- Drives the base axis of a robot from an upright servo motor.
- Datum: the motor's mounting face, measured along its shaft.
- Shaft: Ø35, from a collar at 5 to its end at 70, with a 10 × 8 × 50 key and an M12 thread in the end.
- Mating gear: module 2.5, 100 teeth, 20° pressure angle, 22 wide, lying from 76 to 98. Its axis is 160 away.
- Room: a well of Ø82, with its floor at 102.
- Torque 28 N m steady, 70 N m peak, both ways, up to 3,000 rpm.
- Runs in grease.
- Must come off with the motor. 300 wanted yearly.

A centre distance of 160 with 100 teeth of module 2.5 leaves 28 teeth for the pinion. At peak the teeth carry 70 N m / 35 mm = 2,000 N, about 100 MPa in bending at the root. The many reversals ask for hard flanks, so it is 16MnCr5, turned from bar, hobbed and case-hardened.

The teeth are 24 long, 1 beyond the gear at each side. They lie past the end of the shaft, so a Ø56 hub carries them, 94 long in all, from the shaft's collar down. Over the keyway the hub is still more than 6 thick.

A recess in the toothed end, Ø48 and 20 deep, hides the end screw and its washer. About 8 mm of metal remains between it and the tooth roots. The recess floor lies 9 beyond the shaft's end, so the screw pulls the pinion against the collar and not the washer against the shaft. Tip diameter is 75, which passes the well with the motor.

CAD program (build123d, mm):

```python
"""J1 pinion. Its toothed end is on z = 0, which lies 99 from the motor's mounting face; Z points back toward the motor."""

import math
from collections import namedtuple
from build123d import *

Z = Vector(0, 0, 1)


def polar(r, degrees):
    return (r * math.cos(math.radians(degrees)), r * math.sin(math.radians(degrees)))


Motor = namedtuple("Motor", "size corner notch flange length cap_d cap pilot pcd screw shaft reach key tap stator stack vents sockets")
BIG = Motor(size=176, corner=233, notch=54, flange=20, length=157, cap_d=96, cap=50, pilot=114.3, pcd=200, screw=12,
            shaft=35, reach=70, key=(10, 8, 50), tap=12, stator=(156, 114), stack=(20, 90), vents=(8, 76, 22), sockets=(((88, 24, -128), 40), ((88, -30, -128), 23)))
Spur = namedtuple("Spur", "module wheel pinion width hub pcd screw bore bearing")
J1_SPUR = Spur(module=2.5, wheel=100, pinion=28, width=22, hub=150, pcd=128, screw=8, bore=76, bearing=(90, 115, 13))  # 61818
BACKLASH = 0.1
J1_PINION_L, J1_PINION_HUB, J1_PINION_SINK = 94, 56, (48, 20)


def outline(points, at=Plane.XY):
    """A polygon; a third number rounds that corner."""
    with BuildSketch(at) as sketch:
        with BuildLine():
            Polyline(*[p[:2] for p in points], close=True)
        make_face()
        for u, v, radius in (p for p in points if len(p) > 2):
            fillet(sketch.vertices().sort_by_distance((u, v, 0))[0], radius)
    return sketch.sketch


def spin(points, at=Plane.XY, mode=Mode.ADD, arc=360):
    """Revolves an outline (radius, height) about the normal of a plane."""
    revolve(outline(points, Plane(at.origin, at.x_dir, -at.y_dir)), Axis(at.origin, at.z_dir), arc, mode=mode)


def prism(points, at, start, end, mode=Mode.ADD):
    extrude(outline(points, at.offset(start)), end - start, at.z_dir, mode=mode)


def involute(module, teeth, thin, steps=5):
    """One flank as (radius, angle from the middle of the tooth), from the root to the tip."""
    pitch, pressure = module * teeth / 2, math.radians(20)
    base, root, tip = pitch * math.cos(pressure), pitch - 1.25 * module, pitch + module
    roll = lambda r: math.sqrt(max((r / base) ** 2 - 1, 0))
    half = lambda r: math.degrees((math.pi * module / 2 - thin) / 2 / pitch + math.tan(pressure) - pressure - roll(r) + math.atan(roll(r)))
    start = max(base, root)
    return [(r, half(r)) for r in [root] * (root < base) + [start + (tip - start) * (k / steps) ** 1.5 for k in range(steps + 1)]]


def cut_teeth(module, teeth, start, end):
    flank, step = involute(module, teeth, BACKLASH), 360 / teeth
    left, right = [polar(r, a) for r, a in flank], [polar(r, step - a) for r, a in flank]
    with BuildSketch(Plane.XY.offset(start)) as gap:
        with BuildLine():
            for side in (left, right):
                Spline(*side[-6:])
                if len(side) > 6:
                    Line(*side[:2])
            ThreePointArc(left[0], polar(flank[0][0], step / 2), right[0])
            Polyline(left[-1], polar(flank[-1][0] + module, step / 2), right[-1])
        make_face()
    cutter = Solid.extrude(gap.face(), Z * (end - start)).moved(Pos(0, 0, start))
    add([Rot(0, 0, step * k) * cutter for k in range(teeth)], mode=Mode.SUBTRACT)


def keyway(d, key, start, end):
    """DIN 6885 hub keyway toward +X."""
    prism([(0, -key[0] / 2), (keyway_top(d, key), -key[0] / 2), (keyway_top(d, key), key[0] / 2), (0, key[0] / 2)], Plane.XY, start, end, Mode.SUBTRACT)


def keyway_top(d, key):
    return d / 2 + 0.4 * key[1] + 0.3


def pinion_sections(spur, motor, length, hub, sink=None):
    tip, r = spur.module * (spur.pinion / 2 + 1), motor.shaft / 2
    outside = [(tip - 0.5, 0), (tip, 0.5), (tip, spur.width + 1.5), (tip - 0.5, spur.width + 2), (hub / 2, spur.width + 2), (hub / 2, length - 0.5), (hub / 2 - 0.5, length)]
    mouth = [(sink[0] / 2, 0), (sink[0] / 2, sink[1]), (r, sink[1])] if sink else [(r, 0)]
    return outside, [*mouth, (r, length - 0.5), (r + 0.5, length)]


J1_PINION = (J1_SPUR, BIG, J1_PINION_L, J1_PINION_HUB, J1_PINION_SINK)


def pinion(spur, motor, length, *sizes):
    outside, inside = pinion_sections(spur, motor, length, *sizes)
    with BuildPart() as part:
        spin(outside + inside[::-1])
        cut_teeth(spur.module, spur.pinion, 0, spur.width + 2)
        keyway(motor.shaft, motor.key, 0, length)
    return part.part


result = pinion(*J1_PINION)
```
